Switchgear and a computer case need a dry place above a boat's batteries, on the forward face of the engine bulkhead. Datum: centreline (x to port) and that face (distances forward), in mm.

Screw pairs, as middle and half-spacing along x:
- main switch 380 / 250, ±45
- charge relay 170 / 250, ±50
- fuse block 170 / 110, ±85
- bilge fuses 170 / 185, ±40
- drive fuses 380 / 172, ±40
- contactor 380 / 100, ±40
- stop receiver 320 / 40, ±50

These take 4.2 tapping screws. The case stands on four M6 rubber mounts round -230 / 160, at ±170 and ±95.

The units stand 760 above the keel; the battery fuses below reach 571. Everything weighs 10 kg with cables, and the boat slams at 3 g. Forty a year.

A shelf that hangs from one wall needs depth where it meets it. I fold one sheet of 4 mm 5052-H32 into a channel: a top 1,000 wide and 330 deep, with a 100 mm leg down each end. The legs act as brackets, and the aft edges are welded to the bulkhead.

The shelf itself adds 4.2 kg. At 3 g the load is about 420 N, some 165 mm from the wall. Two legs give 2 x 4 x 100²/6 = 13,300 mm³, so they would see 5 MPa. Far from the legs the sheet must carry itself: as a plain cantilever, with 1,000 x 4²/6 = 2,670 mm³, it sees 26 MPa. The legs end 660 above the keel, 89 clear of the battery fuses.

The laser cuts all holes in the flat: fourteen of 3.3 mm as pilots for the tapping screws, and four of 6.6 mm for the rubber mounts. No nuts are needed under the switchgear. Two folds are all the forming there is.

The part in FreeCAD (millimetres):

```python
"""Control shelf, in the boat's axes: x to port, y aft from the stem head, z up from the keel. The bulkhead's forward face is at y = 4750."""

import FreeCAD as App
import Part
from FreeCAD import Vector

FRAME_T = 4
CARGO_END = 3100
FRAME_PITCH = 550
ENGINE_ROOM = CARGO_END + 3 * FRAME_PITCH
PANEL_Z, PANEL_W, PANEL_D = 760, 1000, 330
CASE_AT = (-230, 4590)
FAR = 15000


def rounded_block(width, length, bottom, top, radius):
    """A block centred on x and y, its two upper edges along y rounded."""
    block = Part.makeBox(width, length, top - bottom, Vector(-width / 2, -length / 2, bottom))
    edges = [e for e in block.Edges
             if abs(e.CenterOfMass.z - top) < 1e-6 and abs(abs(e.CenterOfMass.x) - width / 2) < 1e-6]
    return block.makeFillet(radius, edges)


def channel(span, leg, t, radius, length):
    """A folded channel along y: its back lies on z = 0, its legs hang down, span wide outside."""
    outside = rounded_block(span, length, -leg, 0, radius + t)
    inside = rounded_block(span - 2 * t, length, -leg, -t, radius)
    return outside.cut(inside)


def through(shape, places, d):
    return shape.cut([Part.makeCylinder(d / 2, FAR, Vector(x, y, -FAR / 2)) for x, y in places])


PANEL_Y = ENGINE_ROOM - PANEL_D / 2
SWITCHGEAR = {"Main switch": ((380, 4500), (70, 70, 75)), "Fuse block": ((170, 4640), (150, 90, 40)), "Stop contactor": ((380, 4650), (60, 60, 65)), "Charge relay": ((170, 4500), (80, 70, 45)),
              "Drive fuses": ((380, 4578), (60, 54, 40)), "Bilge fuses": ((170, 4565), (60, 40, 35)), "Stop receiver": ((320, 4710), (80, 50, 40))}
BOBBINS = [(CASE_AT[0] + x, CASE_AT[1] + y) for x in (-170, 170) for y in (-95, 95)]


def unit_screws(name):
    (x, y), size = SWITCHGEAR[name]
    return [(x + side * (size[0] / 2 + 10), y) for side in (-1, 1)]


plate = channel(PANEL_W, 100, FRAME_T, FRAME_T, PANEL_D).translated(Vector(0, PANEL_Y, PANEL_Z))
plate = through(plate, [place for name in SWITCHGEAR for place in unit_screws(name)], 3.3)
plate = through(plate, BOBBINS, 6.6)

result = plate
Part.show(result)
```
